- 1,500 a year: ten on every robot, one for each finger and thumb.
- End link of a robot finger. It touches what the hand holds and presses with up to 10 N at its end.
- Datum: its hinge axis. The finger points down, its back is +x.
- Hinge: a 2 mm pin fixed in the middle link, whose cheeks stand 10.6 mm apart at the pin.
- A coupling link, 2 mm thick and 5 mm wide, runs on the finger's middle plane and curls the tip. Its 2 mm pin sits at x 1.9, 6.2 mm above the hinge, and must be held by the tip.
- Reach from hinge to end: 36 mm.
- Used indoors, handled by guests.

With 1,500 identical pieces a year, moulding is the clear choice. Glass-filled nylon is stiff enough and lets a steel pin turn in it without a bush.

The tip is a thimble with two cheeks. They are about 10 mm wide over all at the hinge, 0.3 mm free on each side in the middle link, and the coupling link runs in the gap between them. Pressing with 10 N at 36 mm loads the link's pin with 10 × 36 / 5 = 72 N at full curl. Over two cheeks of 2 mm that is 9 MPa.

The mould parts at the rim, 9.2 mm under the hinge, and a core from above hollows the thimble, so the end isn't a solid lump that sinks. The pin holes lie across the pull and are drilled in a jig: 2.2 mm where the tip turns, 1.95 mm where it grips the link's pin.

The model, in build123d:

```python
"""Finger tip. A thimble with two cheeks."""

import functools
import math
from bisect import bisect
from dataclasses import dataclass
from itertools import accumulate
from build123d import *

def polar(r, degrees, u=0, v=0):
    return u + r * math.cos(math.radians(degrees)), v + r * math.sin(math.radians(degrees))


DRAFT = 0.6
FINGER_TIP_ROWS = [(-36, -4.5, 5.5, -6, 6, 2.5, 2.5), (-20, -6, 6.6, -6.6, 6.6, 2.9, 2.9), (-9.2, -6.8, 7.4, -7, 7, 3.4, 3.4)]
PROXIMAL = 36
FINGER_SLOT = 10.6
FINGER_PIN = 2
CURL = 45
TIP_CURL = 50
TIP_PIN = (6, -33.5)
CUT, KEEP = Mode.SUBTRACT, Mode.INTERSECT
Y = Vector(0, 1, 0)
Z = Vector(0, 0, 1)


def disc(d, u=0, v=0):
    return Face(Wire.make_circle(d / 2, Plane((u, v, 0))))


def belt(*wheels):
    """The sketch inside tangents and arcs run anticlockwise round circles (u, v, r); a negative r is a hollow, 0 a sharp corner."""
    runs = []
    for (u, v, r), (p, q, s) in zip(wheels, wheels[1:] + wheels[:1]):
        slope = (s - r) / math.hypot(p - u, q - v)
        heading = math.atan2(q - v, p - u) - math.asin(slope if abs(slope) < 1 - 1e-12 else math.copysign(1, slope))
        out = Vector(math.sin(heading), -math.cos(heading))
        runs.append((Vector(u, v) + out * r, Vector(p, q) + out * s, heading))
    edges = []
    for (u, v, r), (_, arrive, before), (leave, end, after) in zip(wheels, runs[-1:] + runs, runs):
        if (leave - arrive).length > 1e-6:
            half = before + ((after - before) % math.tau - (math.tau if r < 0 else 0)) / 2
            edges.append(Edge.make_three_point_arc(arrive, (u + r * math.sin(half), v - r * math.cos(half)), leave))
        if (end - leave).length > 1e-6:
            edges.append(Edge.make_line(leave, end))
    return Face(Wire(edges))


def outline(*corners, r=0):
    """A polygon through corners (u, v) or (u, v, radius)."""
    if sum(a[0] * b[1] - a[1] * b[0] for a, b in zip(corners, corners[1:] + corners[:1])) < 0:
        corners = corners[::-1]
    wheels = []
    for a, b, c in zip(corners[-1:] + corners, corners, corners[1:] + corners[:1]):
        here, radius = Vector(*b[:2]), b[2] if len(b) > 2 else r
        back, on = (Vector(*a[:2]) - here).normalized(), (Vector(*c[:2]) - here).normalized()
        turn = on.cross(back).Z
        centre = here + (back + on) * (radius / abs(turn))
        wheels.append((centre.X, centre.Y, math.copysign(radius, turn)))
    return belt(*wheels)


def rect(u0, u1, v0, v1, r=0):
    return outline((u0, v0), (u1, v0), (u1, v1), (u0, v1), r=r)


def prism(axis, a, b, sketch):
    """A sketch swept from a to b along X (drawn in y, z), Y (in x, z) or Z (in x, y)."""
    plane = Plane.YZ if axis.X else Plane.XZ if axis.Y else Plane.XY
    return Solid.extrude(sketch.moved(Pos(axis * a) * plane.location), axis * (b - a))


def drafted(axis, a, b, sketch, angle=DRAFT):
    """A prism that has the sketch's size at a, and narrows toward b."""
    bar = prism(axis, a, b, sketch)
    return bar.draft([side for side in bar.faces() if abs(side.normal_at().dot(axis)) < 0.5], Plane(axis * a, z_dir=axis * (b - a)), angle)


def pocket(axis, a, b, *sketches):
    add([prism(axis, a, b, s) for s in sketches], mode=CUT)


def trim(axis, sketch, reach=2000):
    add(prism(axis, -reach, reach, sketch), mode=KEEP)


def holes(axis, a, b, d, spots):
    pocket(axis, a, b, *(disc(d, *spot) for spot in spots))


def section(z, x0, x1, y0, y1, front, back, draft=0, widest=None, count=28):
    """The closed outline at height z. Fullness: 2 an ellipse, 3 full, 6 nearly square."""
    points, middle = [], (y0 + y1) / 2 if widest is None else widest
    for k in range(count):
        c, s = polar(1, 90 + (k + 1.5) * 360 / count)
        n, reach = (front, middle - y0) if s < 0 else (back, y1 - middle)
        r = (abs(c) ** n + abs(s) ** n) ** (-1 / n)
        points.append(((x0 + x1 + (x1 - x0) * r * c * (1 - draft * abs(r * s))) / 2, middle + reach * r * s, z))
    return Wire([Edge.make_spline(points, periodic=True, parameters=list(range(count + 1)))])


def rounded(row, depth, in_x, in_y):
    """Rows that close an end over depth: x and y shrink as on a circle, each by its share."""
    z, x0, x1, y0, y1, *n = row
    x, y, out = (x0 + x1) / 2, (y0 + y1) / 2, []
    for f in (0.1, 0.2, 0.35, 0.5, 0.65, 0.78, 0.88, 0.95, 0.99, 1):
        g, h = 1 - (1 - f) * in_x, 1 - (1 - f) * in_y
        out.append((z + depth * (1 - math.sqrt(1 - f * f)), x + (x0 - x) * g, x + (x1 - x) * g, y + (y0 - y) * h, y + (y1 - y) * h, *n))
    return out


def even(rows, step):
    """Rows at even steps, on curves that pass through the given ones and never overshoot them."""
    steps = [math.hypot(b[0] - a[0], max(abs(v - u) for u, v in zip(a[1:5], b[1:5]))) for a, b in zip(rows, rows[1:])]
    rates = [[(v - u) / h for u, v in zip(a, b)] for a, b, h in zip(rows, rows[1:], steps)]
    slopes = [rates[0], *([2 * p * q / (p + q) if p * q > 0 else 0 for p, q in zip(a, b)] for a, b in zip(rates, rates[1:])), rates[-1]]
    run, out = [0, *accumulate(steps)], []
    count = min(max(round(run[-1] / step), 12), 36)
    for i in range(count):
        s = i * run[-1] / (count - 1)
        k = min(bisect(run, s), len(steps)) - 1
        t, h = (s - run[k]) / steps[k], steps[k]
        out.append([(1 + 2 * t) * (1 - t) ** 2 * a + t * (1 - t) ** 2 * h * p + t * t * (3 - 2 * t) * b + t * t * (t - 1) * h * q for a, b, p, q in zip(rows[k], rows[k + 1], slopes[k], slopes[k + 1])])
    return out


@dataclass(frozen=True, eq=False)
class Skin:
    """A smooth body along z. bottom, top: (depth, share in x, in y) rounds that end; without it the end is open."""
    rows: list
    bottom: tuple = None
    top: tuple = None
    draft: float = 0
    widest: float = None  # its y, where the mould parts off the middle
    turn: float = 0  # about z
    step: float = 16  # between its sections
    squat: bool = False  # it narrows steeply upward, so that its room lies lower as well as further in

    @functools.cache
    def body(self, wall=0):
        """The solid that lies wall under the outer face; a room runs past an open end."""
        rows, last = self.rows, len(self.rows) - 1
        if self.squat:
            rows = [(z - 0.85 * wall, *(v + 0.85 * wall * s for v, s in zip(row, (1, -1, 1, -1, 0, 0)))) for z, *row in rows]
            return Solid.make_loft([section(*row, self.draft, self.widest) for row in even(rows, self.step)])
        near = [(rows[max(k - 1, 0)], rows[min(k + 1, last)]) for k in range(last + 1)]
        rows = [(r[0], *(r[i] + wall * math.hypot(1, (b[i] - a[i]) / (b[0] - a[0])) * (1 if i % 2 else -1) for i in range(1, 5)), *r[5:]) for r, (a, b) in zip(rows, near)]
        for way, end in ((1, self.bottom), (-1, self.top)):
            first, *rest = rows[::way]
            first = (first[0] + way * (wall if end else -wall / 10), *first[1:])
            rows = ((rounded(first, way * (end[0] - wall), *end[1:]) if end else [first]) + rest)[::way]
        return Solid.make_loft([section(*row, self.draft, self.widest).rotate(Axis.Z, self.turn) for row in even(rows, self.step)])


FINGER_TIP_SKIN = Skin(FINGER_TIP_ROWS, bottom=(6, 1, 1), step=1.5)
AT_PROXIMAL = Rot(0, CURL, 0)
AT_DISTAL = AT_PROXIMAL * Pos(0, 0, -PROXIMAL) * Rot(0, TIP_CURL, 0)
PIN_TIGHT = FINGER_PIN - 0.05
PIN_FREE = FINGER_PIN + 0.2
TONGUE = FINGER_SLOT / 2 - 0.3


def seen(place, spot):
    p = (place * Pos(spot[0], 0, spot[1])).position
    return p.X, p.Z


drilled = True

pin, rim, core = seen(AT_DISTAL.inverse() * AT_PROXIMAL, TIP_PIN), FINGER_TIP_ROWS[-1][0], 2.8
with BuildPart() as tip:
    add([drafted(Z, rim, 12, rect(-8, 8, s * core, s * (TONGUE + 0.1))) for s in (1, -1)])
    trim(Y, belt((0, 0, 4), (-4.6, rim - 1, 0), (5.4, rim - 1, 0), (*pin, 2.6)))
    add(FINGER_TIP_SKIN.body())
    add(drafted(Z, rim, -32, rect(-3.2, 3.8, -2.6, 2.6, 1.5), 2 * DRAFT), mode=CUT)
    if drilled:
        holes(Y, -6, 6, PIN_FREE, [(0, 0)])
        holes(Y, -6, 6, PIN_TIGHT, [pin])

result = tip.part
```
